- Keeps solder joints and parts under a servo's circuit board from shorting to the metal tray below.
- The tray's floor is flat, from x -18.65 to 18.05 and y -8.15 to 8.15, with corners cut along |x| + |y| = 22.0 and rounded to 1.75 mm.
- The board hangs 3.6 mm above that floor, and its parts need at least 3 mm of this.
- Up to 8.4 V; board temperature up to 90 C; vibration from a racing car.
- It must stay put with the tray upside down during service.
- Quantity: 3,000 a year.

At 8.4 V any sound plastic film insulates, so the questions are height, heat and staying in place. Self-adhesive polyester film 0.1 mm thick bears 90 C, leaves 3.5 mm under the board and needs no fasteners.

The outline follows the tray's floor, 0.25 mm inside its walls all round. That is enough to lay the film by hand without an edge riding up the wall, and it leaves only a narrow bare strip. The film measures 36.2 x 15.8 mm, and its corners are rounded to 1.5.

There are no holes or fine details, so a steel-rule die cuts it in one stroke. Such a die costs little enough for 3,000 a year.

CAD program (OpenSCAD, mm):

```openscad
// Insulator.

$fn = 96;

bay_x0 = -19.5;  // board bay: the room round the board, 0.85 outside the tray's floor all round
bay_x1 = 18.9;
bay_y = 9;
bay_diagonal = 23.2;
bay_r = 2.6;

film = 0.1;
film_gap = 1.1;

// Corners of the board bay, moved in by the inset: a rectangle with its four corners cut off diagonally.
function bay_corners(inset = 0) =
    let (
        x0 = bay_x0 + inset,
        x1 = bay_x1 - inset,
        y = bay_y - inset,
        diagonal = bay_diagonal - inset * sqrt(2),
        half = [[x1, diagonal - x1], [diagonal - y, y], [y - diagonal, y], [x0, diagonal + x0]]
    )
    concat(half, [for (i = [3:-1:0]) [half[i][0], -half[i][1]]]);

module rounded_outline(corners, radius) {
    offset(r = radius)
        offset(delta = -radius)
            polygon(corners);
}

module bay_outline(inset = 0) {
    rounded_outline(bay_corners(inset), bay_r - inset);
}

linear_extrude(height = film)
    bay_outline(film_gap);
```
